A generator set carries its diesel in a flat welded tank of 2.66 mm steel sheet, and needs a cross wall that slows the fuel when the set is moved and ties the tank's top to its bottom. Measured from the middle of the inner floor, the side walls stand at ±295.7 mm and the roof at 169.9 mm; each cross wall holds up to 354 mm of the tank's length against a leak test at 21 kPa, which is 4.4 kN of pull. Fuel and air must pass at floor and roof, the sides are still open when the wall goes in, and 1,600 are needed a year.

The wall has to be a tie first and a screen second. I laser-cut it flat from S235 in the tank's own 2.66 mm, which welds to its neighbours without a change of thickness.

It fills the section, 591.3 x 169.9 mm, so it also sets the height between floor and roof. The corners are cut off at 45° by 35 mm: the lower ones let the last fuel run to the pickup, the upper ones let air through. That leaves 521 mm of edge to weld at top and bottom.

Three 70 mm holes at mid-height, 160 mm apart, pass fuel slowly; with the corners they open about 14 % of the section. Between the holes 381 mm of sheet remains, so 4.4 kN gives 4.3 MPa. It stays uncoated, because diesel keeps it from rusting and paint would flake into the fuel.

The model, in FreeCAD:

```python
"""Tank baffle. z is measured from the ground under the set: the tank's inner floor lies at z = 92.42."""

import FreeCAD as App
import Part
from FreeCAD import Vector

TANK_T = 2.66
RAIL_T = 4.76
TRAY_Z = 82
TRAY_FLOOR = TRAY_Z + RAIL_T
TANK_Y = 305
TANK_TOP = 265
TANK_PAD_T = 3
TANK_FLOOR = TRAY_FLOOR + TANK_PAD_T
X = Vector(1, 0, 0)

TANK_SIDE_Y = TANK_Y - 8

half, low, high, notch = TANK_SIDE_Y - TANK_T / 2, TANK_FLOOR + TANK_T, TANK_TOP - TANK_T, 35

corners = [(half - notch, low), (half, low + notch), (half, high - notch), (half - notch, high)]
corners += [(-y, z) for y, z in reversed(corners)]
points = [Vector(-TANK_T / 2, y, z) for y, z in corners]
plate = Part.Face(Part.makePolygon(points + points[:1])).extrude(X * TANK_T)

holes = [Part.makeCylinder(70 / 2, 2 * TANK_T, Vector(-TANK_T, 160 * k, (low + high) / 2), X) for k in (-1, 0, 1)]

result = plate.cut(holes)
Part.show(result)
```
